An underwater robot hangs on its tether, and waves jerk it. This part gives the tether's load line something to pull on.

Heights are from the underside of the robot's upper plate.

- The plate is 8 thick, with two 9 mm holes 24 apart in the direction of pull. M8 nuts on washers stand on it up to height 16.4.
- From below, two sleeves with M8 threads reach up to -10; their threads run down to -25.
- A 4 mm aramid eye pulls with up to 700 N, parallel to the plate, at height 26.
- A slack loop of the 8 mm tether passes through beside it, centred at height 22.
- Neither line may meet a sharp edge.
- Permanent sea water. 30 a year.

Both lines need a closed, smooth loop on two threaded legs, which is a U-bolt. It is bent from 8 mm 316 rod and threaded M8 at both ends, over 40 from each end. The threads so stop at height 18: above the nuts, and no higher than the tether's underside. The round rod gives the aramid no edge to chafe on.

The bend's centreline radius is 12, matching the 24 hole spacing. It leaves 16 between the legs, where the 8 mm tether and 4 mm line lie side by side with 4 to spare. The straight legs end at height 26, level with the line's centre.

The legs end at -22, which puts 12 mm of thread in each sleeve.

The pull acts 9.6 above the nuts. If one leg takes it all, its thread root sees 700 × 9.6 / 26.5 mm³ = 254 MPa. Annealed 316 would yield, so the rod is ordered drawn, with a yield of at least 300 MPa. A pull test should confirm it after bending.

CAD program (FreeCAD, mm):

```python
"""Tether anchor. A U-bolt in the plane xz, threaded M8 at both ends."""

import FreeCAD as App
import Part
from FreeCAD import Vector

ANCHOR_D = 8
ANCHOR_R = 12
ANCHOR_Z = 26
ANCHOR_END = -22

leg_length = ANCHOR_Z - ANCHOR_END
left = Part.makeCylinder(ANCHOR_D / 2, leg_length, Vector(-ANCHOR_R, 0, ANCHOR_END))
right = Part.makeCylinder(ANCHOR_D / 2, leg_length, Vector(ANCHOR_R, 0, ANCHOR_END))

# The bend: the section at the top of the left leg, turned half round over to the right leg
section = Part.Face(Part.Wire(Part.makeCircle(ANCHOR_D / 2, Vector(-ANCHOR_R, 0, ANCHOR_Z))))
bend = section.revolve(Vector(0, 0, ANCHOR_Z), Vector(0, 1, 0), 180)

anchor = left.multiFuse([bend, right]).removeSplitter()

result = anchor
Part.show(result)
```
